Under the tail of a cleaning robot, a small roller takes the weight when the robot backs onto a ramp, and this part holds it. Measured from the robot's centre and the floor: the chassis underside is flat at 11.4 mm up, with a pocket 12 × 12 mm and 2.5 deep at 155 behind centre. Screw holes for 2.9 mm tapping screws lie 15 mm to either side of it. The roller is 10 mm across and 10 wide, and turns on a steel pin, 2 × 18 mm, 7.9 up. At worst it bears 25 N, when the drive wheels hang unloaded. Sills and ramp edges come from ahead and behind, and must not catch. Dust, grit and water are always about. One per robot, 60,000 a year.

Each cheek sees half of 25 N, which on 3 × 2 mm of pin is about 2 MPa, so ABS is ample. It is injection moulded, with the pin's holes cored from the sides.

A plate 39 × 21 mm and 2 mm thick lies flat on the chassis and takes the two screws. A slot, 10.6 × 11.4 mm, lets the roller stand up into the pocket with 0.3 mm at each end and 0.7 mm before and behind.

The two cheeks hang from the plate and slope at 45° fore and aft, from 8.6 mm before and behind the pin at the plate to 4.3 mm at their feet, to lead a ramp's edge under the roller. They end 5.1 mm above the floor, 2.2 mm above the roller's lowest point, so the roller takes the load on a flat surface.

Sills set these slopes. From narrower feet, 1.5 mm before and behind the pin, cheeks at 33° would leave the roller up to 1.8 mm proud. An edge that slides down them would meet it 7.4 mm above the floor, where its face is nearly upright and takes a push of about ten times the load to climb. At 45° the slopes pass just outside the roller. An edge leaves them 5.1 mm up, where the roller's face takes about 1.5 times the load, friction aside.

Square ends on the plate would stop an edge 9.4 to 11.4 mm up, so its lower front and rear edges are bevelled by 1.9 mm, in line with the cheeks. The 0.1 mm left upright is less than a sill's edge is rounded.

The pin is held in 1.96 mm holes and the roller turns on it, which keeps wear out of the cheeks.

The part in build123d (millimetres):

```python
"""Tail fork. Its roller carries the tail up the dock's ramp, and when the nose climbs a threshold."""

from build123d import *

DRAFT = 0.6
CLEAR_D = 3.3
FAR = 700
FLOOR_Z = 11.4
TAIL, TAIL_D, TAIL_W, TAIL_FORK_T = (155, 7.9), 10, 10, 2  # it clears a level floor by 2.9
TAIL_SCREWS = [(x, TAIL[0]) for x in (-15, 15)]
GEAR_PIN_D = 2
ALONG_X = Plane.YZ  # sketch in (y, z), heights in x
ALONG_Y = Plane(origin=(0, 0, 0), x_dir=(1, 0, 0), z_dir=(0, -1, 0))  # sketch in (x, z)
SIDES = (1, -1)


def poly(*corners):
    """A polygon; a third number rounds that corner."""
    with BuildSketch() as sketch:
        area = sum(a[0] * b[1] - b[0] * a[1] for a, b in zip(corners, corners[1:] + corners[:1]))
        Polygon(*[c[:2] for c in (corners if area > 0 else corners[::-1])], align=None)
        for c in corners:
            if len(c) > 2 and c[2] > 0:
                fillet(sketch.vertices().sort_by_distance((c[0], c[1], 0))[0], c[2])
    return sketch.face()


def rect(x0, x1, y0, y1, r=0):
    with BuildSketch() as sketch:
        with Locations(((x0 + x1) / 2, (y0 + y1) / 2)):
            RectangleRounded(abs(x1 - x0), abs(y1 - y0), r) if r else Rectangle(abs(x1 - x0), abs(y1 - y0))
    return sketch.face()


def tile(at, w, h, r=0):
    return rect(at[0] - w / 2, at[0] + w / 2, at[1] - h / 2, at[1] + h / 2, r)


def disc(at, d):
    return Face(Wire.make_circle(d / 2, Plane((at[0], at[1], 0))))


def prism(face, start, end, draft=DRAFT, axis="z"):
    """The face drawn from start to end along the axis; it narrows on the way by the draft."""
    plane, way = {"z": (Plane.XY, 1), "x": (ALONG_X, 1), "y": (ALONG_Y, -1)}[axis]
    root = plane.offset(way * start)
    reach = root.z_dir * way * (end - start)
    body = Solid.extrude(root.location * face, reach)
    if draft:
        sides = [f for f in body.faces() if abs(f.normal_at().dot(root.z_dir)) < 0.01]
        body = body.draft(sides, Plane(root.origin, z_dir=reach), draft)
    return body


def rod(at, d, start, end, draft=0, axis="z"):
    return prism(disc(at, d), start, end, draft, axis)


def blade(profile, x, width, root, tip):
    """A rib with this profile in (y, z), drafted on its flanks from root to tip."""
    return common(prism(profile, x - width, x + width, 0, "x"), prism(tile((x, 0), width, 2 * FAR), root, tip))


def solids(items):
    return [s for item in items for s in (solids(item) if isinstance(item, (list, tuple)) else item.solids())]


def pad(*bodies):
    add(solids(bodies))


def cut(*bodies):
    add(solids(bodies), mode=Mode.SUBTRACT)


def common(a, b):
    return max(solids([a.intersect(b)]), key=lambda s: s.volume)


def holes(places, start, end, d=CLEAR_D, axis="z"):
    cut([rod(p, d, start, end, 0, axis) for p in places])


(y, z), under, inner = TAIL, FLOOR_Z - TAIL_FORK_T, TAIL_W / 2 + 0.3
# The slopes of cheeks and plate, at 45 degrees: they lie just ahead of the roller, and lead a sill's edge under it
slopes = poly((y - 11.6, FLOOR_Z + 1), (y - 4.3, z - 2.8), (y + 4.3, z - 2.8), (y + 11.6, FLOOR_Z + 1))
with BuildPart() as part:
    pad(common(prism(tile((0, y), 39, 21, 4), FLOOR_Z, under, DRAFT), prism(slopes, -FAR, FAR, 0, "x")),
        [blade(slopes, s * (inner + 1.5), 3, under, z - 3) for s in SIDES])
    cut(prism(tile((0, y), 2 * inner, TAIL_D + 1.4), under, FLOOR_Z, 0))
    holes(TAIL_SCREWS, under, FLOOR_Z)
    holes([TAIL], -10, 10, GEAR_PIN_D - 0.04, "x")

result = part.part
```
